A coil spring presses a vehicle's wheel arm down. The seat locates the spring's lower end on top of the arm.

1. The arm's top face is flat and 14 mm wide, with an M6 thread through it on the spring's axis. The arm is 19 mm thick there.
2. The spring is 28 mm outside, of 2.5 mm wire, with closed ends. It must not wander as the arm swings 5.2 degrees each way.
3. It pushes with 60 N at rest and 90 N with the arm fully raised.
4. A wall stands 18 mm from the axis.
5. Nothing may catch the coils inside the spring.

Make 600 a year, for dry indoor use.

The spring is wider than the arm, so the seat needs a flange of its own. At 30 mm diameter it carries the whole 28 mm coil and still clears the wall by 3 mm. It overhangs the arm by 8 mm each side; with 90 N at most, 3 mm of aluminium is ample.

Inside the coil there is 23 mm. A 22 mm spigot leaves 0.5 mm all round and stands 5 mm above the flange, the height of two wires, so it holds the closed end as the arm tilts. Its top edge is bevelled so that the next coils don't catch.

One countersunk M6 screw goes down the middle, its head flush with the spigot. The part is round throughout, so it is turned from 6061-T6 bar, drilled, sunk and parted off in one go.

CAD program (CadQuery, mm):

```python
"""Spring seat."""

import cadquery as cq

SEAT_D = 30
SEAT_T = 3
SEAT_SPIGOT = 22
SEAT_H = 8
CLEARANCE = {3: 3.4, 4: 4.5, 5: 5.5, 6: 6.6}
SUNK_HEAD = 2.24

# corners (diameter, z)
SEAT_PROFILE = [(SEAT_SPIGOT - 2, SEAT_H), (SEAT_SPIGOT, SEAT_H - 1), (SEAT_SPIGOT, SEAT_T), (SEAT_D, SEAT_T), (SEAT_D, 0)]

seat = (
    cq.Workplane("XZ")
    .polyline([(d / 2, z) for d, z in [(0, SEAT_H), *SEAT_PROFILE, (0, 0)]])
    .close()
    .revolve(360, (0, 0), (0, 1))
)

# Hole for an ISO 10642 screw whose head lies flush with the top
result = (
    seat.faces(">Z")
    .workplane(origin=(0, 0, SEAT_H))
    .cskHole(CLEARANCE[6], SUNK_HEAD * 6, 90)
)
```
